Behind a robot's base, this housing joins the base to a plate that carries the two cabinet plugs, and gives the wires room to spread. Datum: the base's flat rear face, the robot's mid-plane and the floor.

- Four M6 screws pass through plate and housing into the base, 99 mm to each side, at heights 19 and 109.
- Base and plate must be clamped metal to metal; foam gaskets, 1.5 mm thick, are to be squeezed to 1.
- The base's cable window spans 62 mm to each side, heights 18 to 68.
- A battery holder drops in from above, centred 29 mm behind the face and 56 to one side: body 35 × 59, 15 deep, with two M4 screws 72 apart along its length. Its lid stack is 6 mm high, plus 4 for screw heads. From height 125 up, a stop on the base reaches 19 mm behind the face within 11 mm of the mid-plane; from there out to 48 mm its foot reaches 3 mm, and the foot's screw heads 7.4.
- It needs an M5 earth point of its own inside.
- IP54, spatter. 600 a year.

This is a frame open to front and rear, with bosses in its corners and an earth lug inside. Sand casting in A356 gives all that in one piece, with walls of about 8 mm and 1° of draft.

The depth is 59 mm. The battery well takes 36 of that and leaves more than 10 mm of top wall on each side for its gasket. The top is at 118, so the lid stack ends at 124, 1 mm below the stop.

Both ends are faced. A 1 mm rebate runs round each rim for the gasket, so its squeeze is set by the metal and not by the fitter. The bare land inside the rebate, with the screws in its corners, carries the clamping force. The M5 earth thread stands in its lug on the floor. Two M6 threads in the top and one M8 in the side are closed with screws. Outside, the box is painted.

The model, in FreeCAD:

```python
"""Connector box. x runs rearward from the robot's waist axis, and the base's rear face lies at x = 156; y is measured from the mid-plane, z from the floor."""

import FreeCAD as App
import Part
from FreeCAD import Vector
from math import radians, sqrt, tan


def spot(axis, level, at=(0, 0)):
    """The point at a level along an axis; at holds its other two coordinates, in the order x, y, z."""
    return Vector(*{"X": (level, *at), "Y": (at[0], level, at[1]), "Z": (*at, level)}[axis])


def slab(axis, a, b, lo, hi, r=0.0):
    """A block between levels a and b along axis, its edges along that axis rounded."""
    p, q = spot(axis, min(a, b), lo), spot(axis, max(a, b), hi)
    size = q - p
    block = Part.makeBox(size.x, size.y, size.z, p)
    if r:
        along = spot(axis, 1)
        block = block.makeFillet(r, [e for e in block.Edges if abs((e.Vertexes[1].Point - e.Vertexes[0].Point).dot(along)) > 0.1])
    return block


def pocket(axis, top, floor, lo, hi, r=0, band=0):
    """A machined rectangle from corner lo to corner hi. Without a corner radius it is an open face. band: only its rim is cut, so wide."""
    whole = slab(axis, top, floor, lo, hi, r)
    if band:
        whole = whole.cut(slab(axis, top, floor, *grown(lo, hi, r, -band)))
    return [whole]


def holes(axis, kind, d, top, floor, points):
    """A hole pattern. kind: drill, sink (flat-bottomed), tap (blind), nut (tapped through)."""
    depth = abs(top - floor)
    inward = spot(axis, 1 if floor > top else -1)
    cutters = []
    for at in points:
        mouth = spot(axis, top, at)
        cutters.append(Part.makeCylinder(d / 2, depth, mouth, inward))
        if kind == "tap":
            pilot = round((d - PITCH[d]) * 20) / 20
            end = depth + TAP_RUNOUT * PITCH[d]
            cutters.append(Part.makeCylinder(pilot / 2, end, mouth, inward))
            cutters.append(Part.makeCone(pilot / 2, 0, pilot / 2 / tan(radians(DRILL_POINT / 2)), mouth + inward * end, inward))
    return cutters


def grown(lo, hi, r, by):
    """A rounded rectangle, larger by so much all round."""
    return (lo[0] - by, lo[1] - by), (hi[0] + by, hi[1] + by), r + by


PITCH = {3: 0.5, 4: 0.7, 5: 0.8, 6: 1, 8: 1.25, 10: 1.5, 14: 1.5, 16: 1.5}  # ISO 261; M14 and M16 are fine
DRILL_POINT, TAP_RUNOUT = 140, 2  # degrees, pitches
BOX_FRONT, BOX_BACK, BOX_HALF, BOX_BOTTOM, BOX_TOP, BOX_WALL = 156, 214, 108, 10, 118, 8
BOX_SCREWS = [(y, z) for y in (-99, 99) for z in (19, 109)]
GASKET = 1
BATTERY_AT, BATTERY_WELL = (185, 56), (36, 60)
BATTERY_SCREWS = [(0, -36), (0, 36)]
PLATE_X, BOX_LAND, BOX_REBATE = BOX_BACK + GASKET, grown(BOX_SCREWS[0], BOX_SCREWS[-1], 0, 5), 12
BOX_EARTH_AT = (-35.5, 26)
BOX_EARTH_X = 184
BOX_CUTS = {
    "front face": pocket("X", BOX_FRONT - 4, BOX_FRONT, (-112, 6), (112, 125)),
    "front rebate": pocket("X", BOX_FRONT, BOX_FRONT + GASKET, *grown(*BOX_LAND, BOX_REBATE), BOX_REBATE),
    "plate face": pocket("X", PLATE_X + 4, PLATE_X, (-112, 6), (112, 125)),
    "plate rebate": pocket("X", PLATE_X, BOX_BACK, *grown(*BOX_LAND, BOX_REBATE), BOX_REBATE),
    "screw holes": holes("X", "drill", 6.6, PLATE_X, BOX_FRONT, BOX_SCREWS),
    "earth spot face": holes("X", "sink", 14, BOX_EARTH_X + 2, BOX_EARTH_X, [BOX_EARTH_AT]),
    "earth thread": holes("X", "tap", 5, BOX_EARTH_X, BOX_EARTH_X - 10, [BOX_EARTH_AT]),
    "top": pocket("Z", BOX_TOP + 6, BOX_TOP, (BOX_FRONT - 1, -112), (BOX_BACK + 1, 112)),
    "battery well": pocket("Z", BOX_TOP, BOX_TOP - 11, *[tuple(c + s * w / 2 for c, w in zip(BATTERY_AT, BATTERY_WELL)) for s in (-1, 1)], 3.5),
    "battery threads": holes("Z", "nut", 4, BOX_TOP, BOX_TOP - 16, [(BATTERY_AT[0] + x, BATTERY_AT[1] + y) for x, y in BATTERY_SCREWS]),
    "spare ports": holes("Z", "nut", 6, BOX_TOP, BOX_TOP - 11, [(166, -32), (191, -32)]),
    "plug spot face": holes("Y", "sink", 18, -BOX_HALF - 2, -BOX_HALF + 2, [(186, 85)]),
    "plug thread": holes("Y", "nut", 8, -BOX_HALF + 2, -BOX_HALF + 11, [(186, 85)]),
}


def outline(x, points, r, by=0.0):
    """A wire at x through right-angled corners (y, z), counterclockwise, rounded by r and then offset outward."""
    corners = [Vector(x, y, z) for y, z in points]
    arcs = []
    for i, p in enumerate(corners):
        a = (p - corners[i - 1]).normalize()
        b = (corners[(i + 1) % len(corners)] - p).normalize()
        centre = p + (b - a) * r
        radius = r + by * a.cross(b).x  # an inside corner tightens as the outline grows
        arcs.append((centre - b * radius, centre + (a - b) * (radius / sqrt(2)), centre + a * radius))
    edges = []
    for i, (start, middle, end) in enumerate(arcs):
        edges.append(Part.Arc(start, middle, end).toShape())
        following = arcs[(i + 1) % len(arcs)][0]
        if end.distanceToPoint(following) > 1e-6:
            edges.append(Part.LineSegment(end, following).toShape())
    return Part.Wire(edges)


def oblong(lo, hi):
    return [lo, (hi[0], lo[1]), hi, (lo[0], hi[1])]


def drafted(x, points, r, length, draft):
    """An outline at x, drawn rearward with draft."""
    return Part.makeLoft([outline(x, points, r), outline(x + length, points, r, -length * tan(radians(draft)))], True, True)


def connector_box_pattern():
    y, z0, z1, corner, length = BOX_HALF - BOX_WALL, BOX_BOTTOM + BOX_WALL, BOX_TOP - BOX_WALL, 8, PLATE_X - BOX_FRONT + 5
    half = [(y - corner, z0), (y - corner, z0 + corner), (y, z0 + corner), (y, z1 - corner), (y - corner, z1 - corner), (y - corner, z1)]
    box = drafted(BOX_FRONT - 2.5, oblong((-BOX_HALF - 1, BOX_BOTTOM - 1), (BOX_HALF + 1, BOX_TOP + 3)), 8, length, draft=1)
    box = box.cut(drafted(BOX_FRONT - 2.5, half + [(-u, v) for u, v in half[::-1]], 4, length, draft=-1))
    lug = oblong((BOX_EARTH_AT[0] - 6.5, BOX_BOTTOM + 1), (BOX_EARTH_AT[0] + 6.5, BOX_EARTH_AT[1] + 6.5))
    box = box.fuse(drafted(BOX_FRONT - 2.5, lug, 6, BOX_EARTH_X - BOX_FRONT + 4.5, draft=1))  # for the earth screw
    return box.removeSplitter()


box = connector_box_pattern()
for cutters in BOX_CUTS.values():
    for cutter in cutters:
        box = box.cut(cutter)

result = box.removeSplitter()
Part.show(result)
```
